Design the top deck of a small indoor robot, ten a year, which carries its boards, head servo and gripper. From the wheel axle's middle (x right, y rear), it rests on M3 posts at (±41, 40) and (±41, 74); a 40.5 x 20 servo centred on (25, 22.5) comes up through it, with a 2 x 4 cable grommet on its left end and M3 lug holes 48 x 10 apart; and the gripper hangs on M3 posts at (±25, 39) and (-15, 22.5), which must shift 0.4 to suit that servo's shaft. On top go a head servo with a 2 mm screw at (0, -18.2) and 2.2 mm screws at (±4.6, 9.8), a 7 mm lamp bezel at (27, -2), and M3 board standoffs at (-45, 4.5), (-17, 4.5), (-45, 66.5), (-17, 66.5), (1, 39), (33, 39), (1, 76) and (41, 57.5), while leads with 8 mm plugs rise between board edges at x = -13 and -3.

Everything mounts on one level, so this is a flat plate, lasered from 3 mm plywood.

The servo sets the width. Its outer lug holes lie at x = 49, so the deck widens to x = 54 there and leaves 3.3 mm of wood beyond each hole. Behind y = 36 it narrows to x = 49. The front corners are cut back at a slant, and the front edge at y = -21.5 leaves 2.1 mm outside the head servo's front hole.

The servo's window is 41 x 20.5, 0.25 clear all round, with a notch for the grommet. The three gripper holes are 3.8 for M3 screws, which gives the 0.4 of shift; the other M3 holes are 3.4. The bezel's hole is 7.3, with room for glue. The leads get a slot 20 x 8 at (-8, 47), in the lane between the boards, so a plug passes endways.

The part in CadQuery (millimetres):

```python
"""Upper deck."""

import cadquery as cq

M3_CLEAR = 3.4
M2_CLEAR = 2.4
SERVO_L = 40.5
SERVO_W = 20
SERVO_MID = 10  # from the shaft to the middle of the case
SERVO_HOLES = (48, 10)
GROMMET_L = 2
GROMMET_W = 4
MICRO_L = 22.2
MICRO_W = 11.8
MICRO_MID = (MICRO_L - MICRO_W) / 2
MICRO_HOLES = 28
DECK_T, DECK_R = 3, 2
TAIL_Y = 81
UPPER_OUTLINE = [(21, -21.5), (54, -5), (54, 30), (49, 36), (49, TAIL_Y - 4), (45, TAIL_Y)]
POST_X, POST_YS = 41, (40, 74)
SLOT_X, SLOT_Y, SLOT_L, SLOT_W = -8, 47, 20, 8  # the leads' way through the upper deck
WINDOW_PLAY = 0.5
MODULE = 1.5
TEETH = 20
GEAR_X, GEAR_Y = MODULE * TEETH / 2, 22.5
CLAW_POST = (25, 16.5)
CLAW_POST_HOLE = 3.8  # in the upper deck: the claw can shift 0.4, the servo in its window 0.25
NECK_Y = 1
PILLAR_HOLES = 9.2
NECK_SCREWS = [(0, NECK_Y - MICRO_MID + way * MICRO_HOLES / 2) for way in (-1, 1)]
LAMP_AT = (27, -2)
BEZEL_D = 7
BEZEL_PLAY = 0.3
POWER_AT = (-49, 0.5)
POWER_HOLES = [(4, 4), (32, 4), (4, 66), (32, 66)]
CONTROL_AT = (-3, 35)
CONTROL_HOLES = [(4, 4), (36, 4), (4, 41), (44, 22.5)]
SIDES = (1, -1)  # right, left


def both_halves(half):
    return half + [(-x, y) for x, y in reversed(half)]


def mirrored(x, y):
    return [(side * x, y) for side in SIDES]


def grid(size, centre=(0, 0)):
    return [(centre[0] + i * size[0] / 2, centre[1] + j * size[1] / 2) for i in (-1, 1) for j in (-1, 1)]


def on_board(corner, places):
    return [(corner[0] + u, corner[1] + v) for u, v in places]


def plate(outline, radius, thickness, holes):
    """A flat piece with rounded corners; holes: (diameter, places)."""
    flat = cq.Workplane("XY").polyline(outline).close().extrude(thickness).edges("|Z").fillet(radius)
    for diameter, places in holes:
        flat = flat.cut(cq.Workplane("XY").pushPoints(places).circle(diameter / 2).extrude(thickness))
    return flat


POSTS = [place for y in POST_YS for place in mirrored(POST_X, y)]
PILLAR_SCREWS = mirrored(PILLAR_HOLES / 2, NECK_SCREWS[1][1])
CLAW_POSTS = mirrored(CLAW_POST[0], GEAR_Y + CLAW_POST[1])
IDLER_PIVOT = [(-GEAR_X, GEAR_Y)]
CLAW_SERVO_SCREWS = grid(SERVO_HOLES, (GEAR_X + SERVO_MID, GEAR_Y))
BOARD_SCREWS = on_board(POWER_AT, POWER_HOLES) + on_board(CONTROL_AT, CONTROL_HOLES)

holes = [(M3_CLEAR, POSTS + CLAW_SERVO_SCREWS + BOARD_SCREWS), (CLAW_POST_HOLE, CLAW_POSTS + IDLER_PIVOT), (M2_CLEAR, NECK_SCREWS[:1] + PILLAR_SCREWS), (BEZEL_D + BEZEL_PLAY, [LAMP_AT])]

# window for a standard servo, with a notch for its grommet
window = (
    cq.Workplane("XY", origin=(GEAR_X + SERVO_MID, GEAR_Y, 0))
    .rect(SERVO_L + WINDOW_PLAY, SERVO_W + WINDOW_PLAY)
    .extrude(DECK_T)
)
notch = (
    cq.Workplane("XY", origin=(GEAR_X + SERVO_MID - SERVO_L / 2, GEAR_Y, 0))
    .rect(2 * GROMMET_L + WINDOW_PLAY, GROMMET_W + WINDOW_PLAY)
    .extrude(DECK_T)
    .edges("|Z")
    .fillet(0.5)
)
slot = cq.Workplane("XY", origin=(SLOT_X, SLOT_Y, 0)).slot2D(SLOT_L, SLOT_W, 90).extrude(DECK_T)

deck = plate(both_halves(UPPER_OUTLINE), DECK_R, DECK_T, holes).cut(window).cut(notch).cut(slot)

result = deck
```
